This lid closes a drone's two-cell lithium pack for good and houses its protection board. The pack slides forward onto a fixed plug.

Datum: centre of the case's front edge, at its rim; x sideways, y rearward, z up, in mm.

- Case: 33.2 x 77.2 outside, corners R1.8, walls 1 thick.
- Board: 29 x 12.5 x 0.8, from y = 63.3, underside at z = 0.1. Its socket, 12.4 wide, spans y = 63.5 to 69.3 and reaches z = 4.8.
- The plug's blades enter the socket from the front, at x = ±5.3, z = 2.3 to 4.1.
- Overhead when home: a deck at z = 1.3 up to y = 57.5, the plug's body at z = 1.9 up to y = 61.7, where another board, at z = 4.9 to 5.9, also ends. Behind that, z = 5.7 is free.
- The upper cell must stay covered ahead of the board.
- Flame-retardant, not to be opened by the user; 50,000 a year.

A lid that must never open needs no screws: it is welded to the case ultrasonically. That asks for the case's own kind of plastic, here PC-ABS of V0 grade. It also asks for a ridge that melts: a flat underside would lie on the whole rim, with no line to melt first, and would weld in patches at best. So the lid's underside has a ridge 0.3 mm high and 0.4 mm wide at its foot, all round over the middle of the case's wall. Melted, it spreads over the wall's 1 mm as a film of 0.07 mm at most. That lifts lid and socket by as much, and the blades have 0.2 mm of play above and below in the socket.

Under the deck there is only 1.3 mm, so the lid is a flat plate 1 mm thick, which with the weld's film leaves 0.23 mm to slide. The board needs more height, and the only place for it is behind y = 61.7. There the plate rises into a hump 5.4 mm above the rim, starting 0.2 mm behind the fixed board's edge.

Inside, a pocket takes the protection board with 0.12 mm all round. The pocket alone wouldn't set the board's height: its roof is 3.5 mm above it, and the socket could end up too high or too low for the blades. So four ribs reach from the roof down to z = 0.9 over the board's corners, and the board is bonded against them. They are 0.6 mm thick, so that the 1 mm roof doesn't sink over them. The board's designer is asked to keep 2.5 x 2 mm free of parts at each corner. A slot 13 mm wide lets the socket stand up into the roof, and the hump is open in front of it for the blades. That mouth would bare the upper cell, so a sill at plate level closes the strip ahead of the board. Ending at y = 63, it would leave a slit of 0.3 mm, so it runs on to the pocket's front wall at y = 63.2. The glue on the ribs doesn't reach the 0.1 mm left there, so a bead of thick glue along the board's front edge, laid from below, fills it.

A tongue 16 mm wide drops behind the case's front wall and keeps the lid from sliding forward. Sideways and rearward nothing holds it, so the welding nest must keep lid and case flush by their outlines, which are the same. The hump's outer faces lean 3 degrees, for the mould. At the mouth, though, the mould's halves slide shut on each other along the pocket's front wall, which leans only 0.55 degrees: they would wear and let flash through. Before the mould is made, that wall must be given 3 degrees from the sill up. It then reaches y = 63.4 at the roof, still clear of the socket, and the board lies below it.

The model, in FreeCAD:

```python
"""Battery lid. The brief's datum lies at x = 0, y = 26, z = 40.4 here; the axes point the same way."""

import math
import FreeCAD as App
import Part
from FreeCAD import Vector

SHUT_OFF = 3.0
COVE = 0.5  # radius between walls of 1 mm; the outside has one wall more
BATTERY, BATTERY_Z, BATTERY_WALL, HUMP = (16.6, 26, 103.2), (25.35, 40.4, 41.4), 1, (89, 45.8)
PACK_BOARD, PACK_Z, THIN_BOARD = (14.5, 89.3, 101.8), 40.5, 0.8  # the board's outline, underside and thickness


def outline(x0, x1, y0, y1, z, inset=0.0, r=0.0):
    """A rectangle at height z, moved inward by inset, with its corners rounded to r."""
    x0, x1, y0, y1 = x0 + inset, x1 - inset, y0 + inset, y1 - inset
    corners = [Vector(x0, y0, z), Vector(x1, y0, z), Vector(x1, y1, z), Vector(x0, y1, z)]
    if not r:
        return Part.makePolygon(corners + corners[:1])
    arcs = []
    for a, b, c in zip(corners[-1:] + corners[:-1], corners, corners[1:] + corners[:1]):
        back, ahead = (a - b).normalize() * r, (c - b).normalize() * r
        arcs.append((b + back, b + (back + ahead) * (1 - math.sqrt(0.5)), b + ahead))
    edges = []
    for arc, following in zip(arcs, arcs[1:] + arcs[:1]):
        edges.append(Part.Arc(*arc).toShape())
        edges.append(Part.LineSegment(arc[2], following[0]).toShape())
    return Part.Wire(edges)


def block(x0, x1, y0, y1, z0, z1, draft=0.0, r=0.0, inset=0.0):
    """An outline extruded from z0 to z1; it narrows on the way by its draft."""
    first = outline(x0, x1, y0, y1, z0, inset, r)
    if not draft:
        return Part.Face(first).extrude(Vector(0, 0, z1 - z0))
    lean = abs(z1 - z0) * math.tan(math.radians(draft))
    last = outline(x0, x1, y0, y1, z1, inset + lean, r and max(r - lean, 0.2))
    lofted = Part.makeLoft([first, last], True, True)
    skin = Part.Compound([Part.Face(face.OuterWire) if face.findPlane() else face for face in lofted.Faces])
    skin.sewShape()
    return Part.Solid(skin.Shells[0])


def coved(solid, z, r):
    """The solid with its level edges at that height rounded."""
    return solid.makeFillet(r, [edge for edge in solid.Edges if all(abs(corner.Z - z) < 0.001 for corner in edge.Vertexes)])


def pack_pocket():
    half, y0, y1 = PACK_BOARD
    return coved(block(-half - 0.12, half + 0.12, y0 - 0.12, y1 + 0.12, BATTERY_Z[1] - 1, HUMP[1] - 1, 0.55, 0.8), HUMP[1] - 1, COVE)


def socket_slot():
    return block(-6.5, 6.5, HUMP[0] - 1.5, HUMP[0] + 6.6, BATTERY_Z[1] - 1, 48, 0.55, 0.4)


def socket_mouth():
    """The way for the plug's blades through the hump's front."""
    return block(-6.5, 6.5, HUMP[0] - 2, HUMP[0] + 0.3, BATTERY_Z[2], 48, -SHUT_OFF)


def lid_body():
    """The lid's plate, and its hump over the pack board."""
    half, y0, y1 = BATTERY
    _, rim, top = BATTERY_Z
    start, crown = HUMP
    hump = coved(block(-half, half, start - 1.1, y1, top, crown, SHUT_OFF, 1.8), crown, COVE + BATTERY_WALL)
    return hump.fuse(block(-half, half, y0, y1, rim, top, r=1.8))


(half, y0, y1), (_, rim, top) = BATTERY, BATTERY_Z
lid = lid_body()
lid = lid.fuse(block(-8, 8, y0 + BATTERY_WALL + 0.05, y0 + 2, rim + 0.1, rim - 1))  # tongue
lid = lid.cut(socket_slot()).cut(socket_mouth())
lid = lid.fuse(block(-7, 7, HUMP[0] - 2, HUMP[0] + 0.3, top, rim, SHUT_OFF))  # a sill covers the cell ahead of the pack board
lid = lid.cut(pack_pocket())  # trims the sill to the pocket's front wall
# Ribs that the pack board is bonded against
lid = lid.fuse([block(x - 1.2, x + 1.2, y, y + 0.6, HUMP[1] - 0.9, PACK_Z + THIN_BOARD, 0.5) for x in (-13.6, 13.6) for y in (PACK_BOARD[1] + 1, PACK_BOARD[2] - 1.6)])
# The ridge that melts in the weld, over the middle of the case's wall
ridge = block(-half, half, y0, y1, rim, rim - 0.3, 30, 1.5, inset=0.3)
ridge = ridge.cut(block(-half, half, y0, y1, rim, rim - 0.3, -30, 1.1, inset=0.7))
lid = lid.fuse(ridge)

result = lid.removeSplitter()
Part.show(result)
```
